This is the upper half of a toy tyrannosaur's head. It rocks on the neck and must look the part. Positions are mm ahead of / above the hinge axis.

- Hinge: 3 mm steel pin between neck bosses 9.6 apart. A lever 3 thick hangs there and must turn with the skull; its top, 3.6 wide, runs from 2.6 ahead of the axis to 1 behind it and ends 12.5 above it.
- Neck pegs: 4.8 diameter at 20 / -0.5, bare from 19.4 to 22.9 off the mid plane. They must end the lift at 8.5°.
- Neck rim: from 28 / 3.4 through 17 / 3.9 and 4 / 5.8 to -7 / 6.2. The skull must clear it.
- Mist tank: two 2.2 screws at 10.5 / 10.1, 15.8 each side. Its 7.4 filler neck ends at 12.4 / 21.1; spills stay outside.
- Eyes: 4.4 stems at 32.5 / 23.5, seated 17.4 each side.
- Receiver: 5.4 dome at 64 / 30.5.
- Tooth plate: 2.4 pegs at 50.6 / 9.8 and 74.5 / 12.3.

A child lifts the toy by the snout: 20 N, 87 ahead. We need 100,000 a year; only simple side slides.

One ABS injection moulding with a 2 mm wall carries all of this. It parts along lip and neck seam. One slide a side forms the sculpted side of the face, with the eye seat, the peg's slot and the pin hole. The face needs it too: the lower eyelid stands out over 2 mm beyond the crease beneath it, and would lock in a mould that only opens upward.

The snout load sets the hinge area: 20 N x 87 mm / 20 mm = 87 N on the two neck pegs. Each peg runs in a slotted stay, 9.6 wide and 2.3 thick. The strips beside the 5.4 mm slot see 43 N / (4.2 x 2.3 mm) = 4.5 MPa, and 3.2 mm of plastic is left under the slot, where the peg stops the lift.

At the hinge a fork with two 3 mm cheeks fills the space between the neck's bosses with 0.2 mm of play a side. A pocket above it takes the lever's top, so pin and pocket together stop the lever from turning. Cross ribs spread the force over the nape.

The filler neck ends in the floor of a 10.5 mm well that is open to the outside. A spill stands there nearly 3 mm deep before it runs off over the nape, so the neck must be cemented into the floor all round: only the cement in that 0.1 mm gap keeps water out of the head. Two bosses take the tank's screws.

The part in FreeCAD (millimetres):

```python
"""Skull. It faces -x, z is up and y = 0 is the mid plane. The hinge axis lies at x = -103, z = -1.5.
Heights over 250 in the constants count from a floor that lies 264 (SKULL_BASE) below z = 0."""

import math
import FreeCAD as App
import Part
from FreeCAD import Vector

RIB = 1.2
DRAFT, FIT_DRAFT, SKIN_DRAFT = 1.0, 0.6, 2.0
LEAD, PLAY, SKIRT = 0.3, 0.3, 2.5
PILOT = 1.75
BOSS = 4.6
PIN = 2.4
JAW_HINGE = (-103, 262.5)
SKULL_BASE, SKULL_WALL = 264, 2.0
SKULL = [(-94, 0, 0, 2.0), (-100.5, 16.5, 13, 2.0), (-114, 26, 25, 2.0), (-129, 24, 29, 2.7), (-145, 22, 29, 2.7), (-162, 20, 32, 2.8), (-176, 18, 34, 2.7), (-190, 13, 26, 2.7), (-198, 0, 0, 2.8)]
SKULL_LINES = [([(-144.5, 285), (-136, 286)], 4.6, 3.2),  # eyeball, its crease and its lids
               ([(-151, 285), (-146, 290), (-135, 292), (-130, 288), (-130.5, 282), (-142, 279.5), (-151, 285)], 1, -1.6),
               ([(-152, 288), (-144, 293.5), (-133, 294.5), (-126.5, 289), (-126.5, 282), (-131, 278.5)], 1.5, 2),
               ([(-151, 281), (-146, 278.5), (-138, 276.5), (-129, 275), (-122, 278)], 1.7, 2.6), ([(-149, 276.5), (-138, 273), (-128, 272), (-120, 274.5)], 1, -0.9),
               ([(-181, 287), (-175, 292), (-164, 293.5), (-156, 291), (-153, 286), (-153, 278), (-158, 276.5), (-166, 279), (-175, 283)], 1, -1.1), ([(-171, 287), (-160, 284.5)], 5, 1.6),  # cheek
               ([(-186, 290), (-182, 291)], 3, 1.8), ([(-185, 288), (-182, 289)], 1.2, -1.4),  # nostril
               ([(-196, 273), (-188, 276), (-175, 274), (-160, 272), (-146, 271), (-132, 268.5), (-121, 269)], 1.6, 1.1),  # lip
               *[([(-195, z), (-186, z + 2), (-176, z)], 0.8, -0.35) for z in (277, 280, 283)]]
HORN_FROM, HORN_TO, HORN_SIDE, HORN_HEIGHT, HORN_WIDTH = -152, -118, 15, 12.5, 6
NECK_SCALE = 6.5
SCALE_DEPTH = 0.6
GRAIN, GRAIN_HEIGHT = 3.6, 0.5
SKULL_SEAM = [(-205, 269), (-189, 274), (-175, 272.5), (-146, 268.5), (-132, 266.5), (-120, 267), (-107, 269), (-85, 271)]
LEVER_THICK = 3
LEVER_TOP = 275
TENON = (-105.6, -102)
JAW_PIN = 3
JAW_BOSS = 8
STAY_PEG, STAY_AT, STAY_WIDTH, STAY_FACES, STAY_FOOT, JAW_LIFT = 4.8, (-123, 262), 9.6, (20.2, 22.5), 253.4, 8.5  # two stays end the skull's lift
CLEVIS, CLEVIS_HALF, CLEVIS_CROTCH, CLEVIS_RIBS = (-106.8, -100.1), 4.6, 270.5, (-105.7, -101.2)  # in the skull, round the lever
EYE, EYE_AT, EYE_SEAT = 4.4, (-135.5, 286), 17.4
DOME, DOME_AT, DOME_SEAT = 5.4, -167, 293
PALATE_AT, PALATE_PITCH, PALATE_POSTS, PALATE_PILOTS = (-140, 269.5), 6, (-14, -38), (28, 31)
TOOTH_PLATE = 1.3
DISC_AT = (-124, 260)
TANK_TOP = 20.2
TANK_WALL = 1.2
TANK_EAR, TANK_EAR_FACES = (15.8, -10.5), (11, 12.6)
FILLER = 5
FILLER_AT = -8.6
FILLER_TOP = 23.6
FILLER_WELL = 10.5


def polar(length, angle, start=(0, 0)):
    return start[0] + length * math.cos(math.radians(angle)), start[1] + length * math.sin(math.radians(angle))


def turned(point, angle, about=(0, 0)):
    dx, dy = point[0] - about[0], point[1] - about[1]
    return polar(math.hypot(dx, dy), math.degrees(math.atan2(dy, dx)) + angle, about)


def heading(a, b):
    return math.degrees(math.atan2(b[1] - a[1], b[0] - a[0]))


def contour(corners, grow=0.0, z=0.0):
    """The edges of a closed line through corners (x, y) or (x, y, radius), moved outward by grow."""
    points = [Vector(c[0], c[1], z) for c in corners]
    sense = math.copysign(1, sum(a.x * b.y - a.y * b.x for a, b in zip(points, points[1:] + points[:1])))
    bends = []
    for k, corner in enumerate(corners):
        come, go = (points[k] - points[k - 1]).normalize(), (points[(k + 1) % len(points)] - points[k]).normalize()
        turn = math.atan2(come.cross(go).z, come.dot(go))
        out = (come + go).cross(Vector(0, 0, sense)).normalize()
        tip, bulge = points[k] + out * (grow / math.cos(turn / 2)), math.copysign(1, turn * sense)
        radius = max(corner[2] + grow * bulge, 0.2) if len(corner) > 2 and corner[2] else 0
        back = radius * math.tan(abs(turn) / 2)
        bends.append((tip - come * back, tip - out * (bulge * radius * (1 / math.cos(turn / 2) - 1)), tip + go * back))
    edges = []
    for (a, crown, b), (c, _, _) in zip(bends, bends[1:] + bends[:1]):
        if (b - a).Length > 1e-6:
            edges.append(Part.Arc(a, crown, b).toShape())
        if (c - b).Length > 1e-4:
            edges.append(Part.LineSegment(b, c).toShape())
    return edges


def flank(a, b):
    """The face between an edge and its drafted copy."""
    if isinstance(a.Curve, Part.Line):
        (p, q), (r, s) = [[v.Point for v in edge.Vertexes] for edge in (a, b)]
        return Part.Face(Part.makePolygon([p, q, s, r, p]))
    return Part.makeLoft([Part.Wire([a]), Part.Wire([b])], False, True).Faces[0]


def slab(corners, z0, z1, draft=DRAFT, grow=0.0):
    """An extrusion from z0 to z1 that narrows by the draft angle; a negative one widens it."""
    start = contour(corners, grow, z0)
    if not draft:
        return Part.Face(Part.Wire(start)).extrude(Vector(0, 0, z1 - z0))
    end = contour(corners, grow - abs(z1 - z0) * math.tan(math.radians(draft)), z1)
    sides = [flank(a, b) for a, b in zip(start, end)]
    return Part.Solid(Part.Shell([Part.Face(Part.Wire(start)), *sides, Part.Face(Part.Wire(end))]))


def oblong(x0, x1, y0, y1):
    return [(x0, y0), (x1, y0), (x1, y1), (x0, y1)]


def bar(a, b, width, rounded=True):
    """The corners of a strip from a to b, with round or square ends."""
    way, half = heading(a, b), width / 2
    reach, radius = (half * math.sqrt(2), 0.9 * half) if rounded else (half, 0)
    return [(*polar(reach, way + angle, end), radius) for end, angle in zip((a, b, b, a), (-135, -45, 45, 135) if rounded else (-90, -90, 90, 90))]


def post(at, d, tip, root, draft=DRAFT):
    """A boss, d across at its tip, that widens up to its root."""
    return Part.makeCone(d / 2, d / 2 + (root - tip) * math.tan(math.radians(draft)), root - tip, Vector(at[0], at[1], tip))


def bore(at, d, mouth, floor, draft=FIT_DRAFT, lead=LEAD):
    """A cored hole, d across at its mouth, with a lead-in."""
    r = d / 2
    profile = [(0, mouth - 0.2), (r + lead, mouth - 0.2), (r + lead, mouth), (r, mouth + lead), (r - (floor - mouth) * math.tan(math.radians(draft)), floor), (0, floor)]
    points = [Vector(at[0] + x, at[1], z) for x, z in profile]
    return Part.Face(Part.makePolygon(points + points[:1])).revolve(Vector(at[0], at[1], 0), Vector(0, 0, 1), 360)


def spaced(samples, count, gap):
    """count of the samples' tuples at even steps, as gap measures them."""
    run = [0]
    for a, b in zip(samples, samples[1:]):
        run.append(run[-1] + gap(a, b))
    spots, i = [], 1
    for k in range(count):
        s = run[-1] * k / (count - 1)
        while i < len(run) - 1 and run[i] <= s:
            i += 1
        spots.append(tuple(u + (v - u) * (s - run[i - 1]) / (run[i] - run[i - 1]) for u, v in zip(samples[i - 1], samples[i])))
    return spots


def stations(rows, count):
    """The rows, blended by a spline. Each end is a row of no size, which closes as a dome."""
    def beyond(inner):
        return (*inner[2:4], *inner[:2], -inner[4], *inner[5:])

    rows = [beyond(rows[1]), *rows, beyond(rows[-2])]
    fine = [tuple(b + t * (c - a + t * (2 * a - 5 * b + 4 * c - d + t * (3 * (b - c) + d - a))) / 2 for a, b, c, d in zip(*rows[k:k + 4]))
            for k in range(len(rows) - 3) for t in (i / 40 for i in range(40))] + [rows[-2]]
    return spaced(fine[4:-4], count, lambda a, b: math.dist(a[:5], b[:5]))


def arch(row, count):
    """Points over a row, from its first edge to its second, down to a skirt below the parting."""
    xa, ya, xb, yb, height, full_a, full_b = row
    half, lean, fine = math.dist((xa, ya), (xb, yb)) / 2, math.tan(math.radians(SKIN_DRAFT)), []
    for k in range(121):
        c, s = math.cos(k * math.pi / 120), math.sin(k * math.pi / 120)
        full = full_a if c > 0 else full_b
        r = (abs(c) ** full + abs(s) ** full) ** (-1 / full)
        fine.append(((half - lean * height * r * s) * r * c, height * r * s))
    points = [(half + lean * SKIRT, -SKIRT), *spaced(fine, count - 2, math.dist), (-half - lean * SKIRT, -SKIRT)]
    return [Vector((xa + xb) / 2 + (xa - xb) / 2 * s / half, (ya + yb) / 2 + (ya - yb) / 2 * s / half, h) for s, h in points]


def eased(points):
    """A line of points with its corners cut."""
    cuts = [(a[0] + (b[0] - a[0]) * t, a[1] + (b[1] - a[1]) * t) for a, b in zip(points, points[1:]) for t in (0.25, 0.75)]
    return [points[0], *cuts[1:-1], points[-1]]


EASED_LINES = [(eased(points), width, height) for points, width, height in SKULL_LINES]


def ridges(x, y, lines):
    """The height that (points, half width, height) lines add at x, y; a negative height is a crease."""
    total = 0.0
    for line, width, height in lines:
        near = math.inf
        for (ax, ay), (bx, by) in zip(line, line[1:]):
            t = min(max(((x - ax) * (bx - ax) + (y - ay) * (by - ay)) / ((bx - ax) ** 2 + (by - ay) ** 2), 0), 1)
            near = min(near, math.hypot(x - ax - t * (bx - ax), y - ay - t * (by - ay)))
        total += height * math.exp(-(near / width) ** 2)
    return total


def ramp(value, start, end):
    t = min(max((value - start) / (end - start), 0), 1)
    return t * t * (3 - 2 * t)


def scales(u, v, size):
    """1 in the furrows between uneven six-sided scales, 0 on top of them."""
    u, v = u / size, v / size / 0.87
    near = sorted(math.hypot(u - i - j % 2 / 2 - 0.17 * math.sin(7 * i + 3 * j), 0.87 * (v - j - 0.17 * math.sin(5 * j - 11 * i)))
                  for j in range(round(v) - 1, round(v) + 2) for i in range(round(u - j % 2 / 2) - 1, round(u - j % 2 / 2) + 2))
    return math.exp(-((near[1] - near[0]) / 0.2) ** 2)


def grain(u, v):
    """The height of the pebbled skin: three waves, a little uneven, that cross in a honeycomb."""
    u, v = u + 0.5 * math.sin(v / 3 + u / 7), v + 0.5 * math.sin(u / 3 - v / 6)
    return GRAIN_HEIGHT / 4.5 * sum(math.cos(2 * math.pi * (u * c + v * s) / (0.87 * GRAIN)) for c, s in (polar(1, angle) for angle in (15, 135, 255)))


def curve(points):
    """A smooth line along control points."""
    spline = Part.BSplineCurve()
    spline.buildFromPolesMultsKnots(points, [4, *[1] * (len(points) - 4), 4], [float(k) for k in range(len(points) - 2)], False, 3)
    return spline.toShape()


def skin(rows, grid, relief, wall=0.0):
    """The upper half of a smooth body lofted over rows on the XY plane, in grid = (sections, points a section).
    With wall it is the room inside. relief(point) then moves its surface."""
    rows = stations(rows, grid[0])
    net = [arch(row, grid[1]) for row in rows]
    if wall:
        def normal(i, j):
            after, before = min(j + 1, grid[1] - 1), max(j - 1, 0)
            return (net[min(i + 1, grid[0] - 1)][j] - net[max(i - 1, 0)][j]).cross(net[i][after] - net[i][before]).normalize()

        line = net[grid[0] // 2]
        middle = sum(line, Vector()) * (1 / len(line))
        inward = wall * math.copysign(1, normal(grid[0] // 2, grid[1] // 4).dot(middle - line[grid[1] // 4]))
        net = [[p + normal(i, j) * inward for j, p in enumerate(line)] for i, line in enumerate(net)]
    net = [[relief(p) for p in line] for line in net]
    for end in (0, -1):
        square = Vector(rows[end][1] - rows[end][3], rows[end][2] - rows[end][0], 0).normalize()
        level = sum(p.dot(square) for p in net[end]) / grid[1]
        net[end] = [p + square * (level - p.dot(square)) for p in net[end]]
    wires = [Part.Wire([curve(line), Part.LineSegment(line[-1], line[0]).toShape()]) for line in net]
    return Part.makeLoft(wires, True, False, False, 8)


def rod(start, way, length, d):
    return Part.makeCylinder(d / 2, length, Vector(*start), Vector(*way))


def upright(shape):
    """A shape drawn in (x, height), stood up in the skull's frame."""
    return shape.rotated(Vector(0, 0, 0), Vector(1, 0, 0), 90).translated(Vector(0, 0, -SKULL_BASE))


def horn(p, width, drop):
    rise = ramp(p.x, HORN_FROM - 8, HORN_TO + 16) / ramp(HORN_TO, HORN_FROM - 8, HORN_TO + 16) * ramp(p.x, HORN_TO + drop, HORN_TO + drop - 6)
    return HORN_HEIGHT * rise ** 1.6 * math.exp(-((abs(p.y) - HORN_SIDE + 1) / width) ** 2) * ramp(p.z, 8, 20)


def skull_relief(p):
    side, level = abs(p.y), p.z + SKULL_BASE
    pebbles = grain(p.x, level) * ramp(p.x, -150, -155) * ramp(level, 275, 277) * ramp(level, 291, 288) * ramp(side, 10, 12)
    nape = SCALE_DEPTH * scales(p.x, math.atan2(side, p.z) * 22, NECK_SCALE) * ramp(p.x, -120, -116) * ramp(level, 270, 273)
    p = p + Vector(0, math.copysign(pebbles, p.y), horn(p, HORN_WIDTH, 5) - nape)
    outward = Vector(0, p.y, 0.5 * max(p.z - 16, 0) + 0.01).normalize()
    return p + outward * (ridges(p.x, p.z + SKULL_BASE, EASED_LINES) * ramp(abs(p.y), 2, 9))


def room_relief(p):
    return p + Vector(0, 0, 0.6 * horn(p + Vector(0, math.copysign(1.2, p.y), 2), HORN_WIDTH - 2, 3))


def under_skull():
    """All below the lip and the seam, in the skull's frame."""
    return upright(slab([*((x, z, 0 if k in (0, len(SKULL_SEAM) - 1) else 12) for k, (x, z) in enumerate(SKULL_SEAM)), (-60, 271), (-60, 230), (-235, 230), (-235, 269)], -60, 60, 0))


PALATE = App.Placement(Vector(PALATE_AT[0], 0, PALATE_AT[1]), App.Rotation(Vector(0, 1, 0), PALATE_PITCH))
FILLER_PLACE = (DISC_AT[0] - FILLER_AT, 0)
TANK_POSTS = [(DISC_AT[0] - TANK_EAR[1], way * TANK_EAR[0]) for way in (1, -1)]
MIST_LEVEL = DISC_AT[1] - SKULL_BASE


def skull_holes():
    """The receiver's hole, and the well round the filler. The tank's neck is cemented into its floor, so that what is spilt stays outside."""
    floor = MIST_LEVEL + FILLER_TOP
    return [rod((DOME_AT, 0, DOME_SEAT - SKULL_BASE - 1), (0, 0, 1), 8, DOME + 0.1), post(FILLER_PLACE, FILLER_WELL, floor, 35, 2),
            bore(FILLER_PLACE, FILLER + 2 * TANK_WALL + 0.2, MIST_LEVEL + TANK_TOP + 0.2, floor + 0.5, 0)]


def jaw_bores(reach=CLEVIS_HALF + 0.5):
    """The holes for the jaw's pin, on the left and on the right."""
    return [rod((JAW_HINGE[0], -way * LEVER_THICK / 2, JAW_HINGE[1] - SKULL_BASE), (0, -way, 0), reach - LEVER_THICK / 2, JAW_PIN + 0.05) for way in (1, -1)]


def stay_windows(reach=STAY_FACES[1] + 0.5):
    """The slots in which the neck's pegs ride, on the left and on the right."""
    end = turned(STAY_AT, JAW_LIFT - math.degrees(PLAY / math.dist(STAY_AT, JAW_HINGE)), JAW_HINGE)
    return [upright(slab(bar(STAY_AT, end, STAY_PEG + 2 * PLAY), way * (STAY_FACES[0] - 0.3), way * reach, -FIT_DRAFT)) for way in (1, -1)]


rows = [(x, -half, x, half, height, full, full) for x, half, height, full in SKULL]
posts = [PALATE.multVec(Vector(x, 0, TOOTH_PLATE)) + Vector(0.15, 0, -SKULL_BASE) for x in PALATE_POSTS]
crotch, ear, gap = CLEVIS_CROTCH - SKULL_BASE, MIST_LEVEL + TANK_EAR_FACES[1], LEVER_THICK / 2 + 0.1
front, rear = STAY_AT[0] - STAY_WIDTH / 2, STAY_AT[0] + STAY_WIDTH / 2

room = skin(rows, (44, 40), room_relief, SKULL_WALL)
room = room.cut([post((p.x, 0), BOSS, p.z + 0.25, 40, FIT_DRAFT) for p in posts])
room = room.cut([slab(oblong(EYE_AT[0] - 3.4, EYE_AT[0] + 3.4, way * (EYE_SEAT - RIB), way * 30), EYE_AT[1] - SKULL_BASE - 3.4, 45, -DRAFT) for way in (1, -1)])
room = room.cut(post((DOME_AT, 0), DOME + 2.6, DOME_SEAT - SKULL_BASE, 40))
room = room.cut([slab(oblong(CLEVIS[0], SKULL[0][0], -CLEVIS_HALF, CLEVIS_HALF), crotch, 30, -FIT_DRAFT), post(FILLER_PLACE, FILLER_WELL + 2.6, MIST_LEVEL + TANK_TOP + 0.2, 40)])
room = room.cut([slab(oblong(x - SKULL_WALL / 2, x + SKULL_WALL / 2, -30, 30), crotch, 30, -FIT_DRAFT) for x in CLEVIS_RIBS])  # they spread the hinge's force over the nape
room = room.cut([post(c, BOSS, ear, 30, FIT_DRAFT).fuse(slab(bar(c, (c[0], 2 * c[1]), RIB, False), ear + 0.5, 30, -FIT_DRAFT)) for c in TANK_POSTS])
room = room.cut([slab(oblong(front - 0.3, rear + 0.3, way * (STAY_FACES[0] - 0.3), way * 30), 0, 20, -FIT_DRAFT) for way in (1, -1)])
room = room.fuse([bore((p.x, 0), PIN + 0.4, p.z + 0.25, top) for p, top in zip(posts, PALATE_PILOTS)]).removeSplitter()

part = skin(rows, (120, 110), skull_relief)
part = part.cut([under_skull(), room])
part = part.fuse([slab(oblong(front, rear, *(way * y for y in STAY_FACES)), 3.5, STAY_FOOT - SKULL_BASE, FIT_DRAFT, 0.06) for way in (1, -1)])
part = part.fuse([slab(oblong(*CLEVIS, way * gap, way * CLEVIS_HALF), crotch, JAW_HINGE[1] - SKULL_BASE - JAW_BOSS / 2, FIT_DRAFT) for way in (1, -1)]).removeSplitter()
part = part.cut([slab(oblong(*TENON, -gap + 0.05, gap - 0.05), crotch - 0.1, LEVER_TOP - SKULL_BASE + 0.2, FIT_DRAFT, 0.09), *(bore(c, PILOT, ear, ear + 5.6) for c in TANK_POSTS)])
part = part.cut([*skull_holes(), *stay_windows(), *jaw_bores(), *(rod((EYE_AT[0], way * EYE_SEAT, EYE_AT[1] - SKULL_BASE), (0, way, 0), 10, EYE + 0.2) for way in (1, -1))])

result = part.removeSplitter()
Part.show(result)
```
